- A robot's torso frame has a front and a rear plate, each 4.76 mm thick, with inner faces 76 mm apart. This part spans them low on each side and holds the torso's side cover.
- Datum: midway between the plates, on the line through one 5.5 mm hole in each plate.
- The cover hangs on two stand-offs with M3 studs 5 mm long. They stand square to the side, at the height of the datum line, one 6 mm ahead of the middle and one 16 mm behind. Their feet bear 5 mm outboard of the line.
- Load: 100 N pressed inward by a hand, and the cover's small weight.
- The same piece should serve left and right.
- Indoors, 100 a year.

One hole in each plate means one screw at each end, so a short straight bar is enough: 10 × 12 × 76 mm, milled from 6061-T6 with its end holes drilled in a jig.

Each end has an M5 thread 11 mm deep on the bar's centre line. That puts the outer face 5 mm from the line, where the stand-offs bear. The two M3 holes go right through. With their drill points the end threads stop about 25 mm from the middle, well clear of the M3 hole at 16 mm.

Because the holes are through and sit at half height, the bar turns over about its length and fits the other side.

A hand's 100 N in the middle gives 1.9 N m, or about 13 MPa across an M3 hole. With single end screws only their clamping stops the bar from twisting, which is acceptable for a light cover.

CAD program (CadQuery, mm):

```python
"""Flank bar, as it lies on the left. The datum between the plates is at x = 67, y = 0, z = 183; +x points outboard, +y to the rear and +z up."""

import cadquery as cq

FRAME_Y = 38
FLANK_BAR_X = (62, 72)
FLANK_SCREW_Z = 183
FLANK_SCREW_Y = (-6, 16)
FLANK_BAR_BOLT = (sum(FLANK_BAR_X) / 2, FLANK_SCREW_Z)
PITCH = {2: 0.4, 2.5: 0.45, 3: 0.5, 4: 0.7, 5: 0.8, 6: 1, 8: 1.25, 10: 1.5, 12: 1.75}  # metric coarse threads


def tap(end, d, depth):
    """A tapped hole in an end of the bar; the core of a blind one runs on for three pitches."""
    face = cq.Workplane("XZ", origin=(0, end * FRAME_Y, 0)).moveTo(*FLANK_BAR_BOLT)
    thread = face.circle(d / 2).extrude(end * depth)
    core_d = round(d - PITCH[d] + 0.01, 1)
    core = (
        cq.Workplane("XZ", origin=(0, end * FRAME_Y, 0))
        .moveTo(*FLANK_BAR_BOLT)
        .circle(core_d / 2)
        .extrude(end * (depth + 3 * PITCH[d]))
    )
    return thread.union(core)


width = FLANK_BAR_X[1] - FLANK_BAR_X[0]

bar = cq.Workplane("XY", origin=(FLANK_BAR_BOLT[0], 0, FLANK_SCREW_Z)).box(width, 2 * FRAME_Y, 12)

screws = (
    cq.Workplane("YZ", origin=(FLANK_BAR_X[0], 0, 0))
    .pushPoints([(y, FLANK_SCREW_Z) for y in FLANK_SCREW_Y])
    .circle(3 / 2)
    .extrude(width)
)
bar = bar.cut(screws)

for end in (1, -1):
    bar = bar.cut(tap(end, 5, 11))

result = bar
```
